The tower of a caravan mover is a steel tube, 52 mm outside with a 5 mm wall, that lifts off a fixed-size post. This part closes the tube's lower end and fits it to the post. Heights are from the part's lower face.

- The post is 24.88 mm across, hardened, and ends at 38 mm. The tower's weight rests on that end.
- The post has a flat on one side, 10 mm from its axis, 8.4 mm high and centred at 5.5 mm. Use it to lock the tower against turning and lifting; a hand tool must release it.
- The tube's end sits at 14.5 mm, and the part becomes one with it for good.
- Water must be able to drain from the tube once the tower is off the post.
- Loads: 2,950 N down, and 1,760 N sideways acting 79 mm up.
- Wet, salted surroundings. 1,500 a year.

Because it joins a steel tube permanently, the collar is S355, which welds without preheating. A spigot 41.7 mm across and 29.5 mm long slips into the tube's 42 mm bore and lines it up before welding. Below the joint the outside matches the tube's 52 mm. At the seam, the collar's edge has a 3 mm bevel at 45° for the weld to fill. With a square edge the joint would have no groove, and the weld would fuse only the outer part of the 5 mm wall.

The post enters a 25 mm bore, 38 mm deep. About the middle of that depth, the pull makes 1,760 N × 60 mm = 106 N m. Taken as a couple over two thirds of the depth, this is 4.2 kN each way. With the pull itself, the post presses on the bore with about 5 kN near the top and 3.3 kN near the bottom. The pressure peaks at some 19 MPa, at the top, which is little for S355. The post's end meets a 6 mm thick shoulder, which carries the weight at about 14 MPa. A 16 mm hole through the shoulder lets water and plating liquid drain when the tower is off. The 0.15 mm gap round the spigot can't drain, as the weld closes its lower end. So after plating the tower is rinsed and dried hot, and the gap is filled with cavity wax.

An M8 thread runs in from the side at 5.5 mm, for a set screw on the post's flat. It is tapped after welding, so heat can't distort it. The bore has only 0.12 mm of play on the post, which the seam's shrinkage can use up, so it too is finished to 25 mm after welding. The whole tower is then zinc-plated.

CAD program (FreeCAD, mm):

```python
"""Collar."""

import FreeCAD as App
import Part
from FreeCAD import Vector

STEM_D = 25
STEM_TOP = 254
COLLAR_Z, LOCK_Z, SEAM_Z, SEAM_BEVEL, COLLAR_TOP, COLLAR_VENT = 216, 221.5, 230.5, 3, 260, 16
TOWER_D, TOWER_WALL = 52, 5


def collar_profile():
    """Radius and height of its outside, from the lower face up; the weld to the tube fills the bevel at the seam."""
    r, seam, spigot, top = TOWER_D / 2, SEAM_Z - COLLAR_Z, TOWER_D / 2 - TOWER_WALL - 0.15, COLLAR_TOP - COLLAR_Z
    return [(r - 0.6, 0), (r, 0.6), (r, seam - SEAM_BEVEL), (r - SEAM_BEVEL, seam), (spigot, seam), (spigot, top - 1), (spigot - 1, top)]


profile = collar_profile() + [
    (COLLAR_VENT / 2, COLLAR_TOP - COLLAR_Z),
    (COLLAR_VENT / 2, STEM_TOP - COLLAR_Z),
    (STEM_D / 2, STEM_TOP - COLLAR_Z),
    (STEM_D / 2, 0.6),
    (STEM_D / 2 + 0.6, 0),
]
points = [Vector(r, 0, z) for r, z in profile]
collar = Part.Face(Part.makePolygon(points + points[:1])).revolve(Vector(0, 0, 0), Vector(0, 0, 1), 360)
collar = collar.cut(Part.makeCylinder(4, TOWER_D, Vector(0, 0, LOCK_Z - COLLAR_Z), Vector(0, -1, 0)))

result = collar
Part.show(result)
```
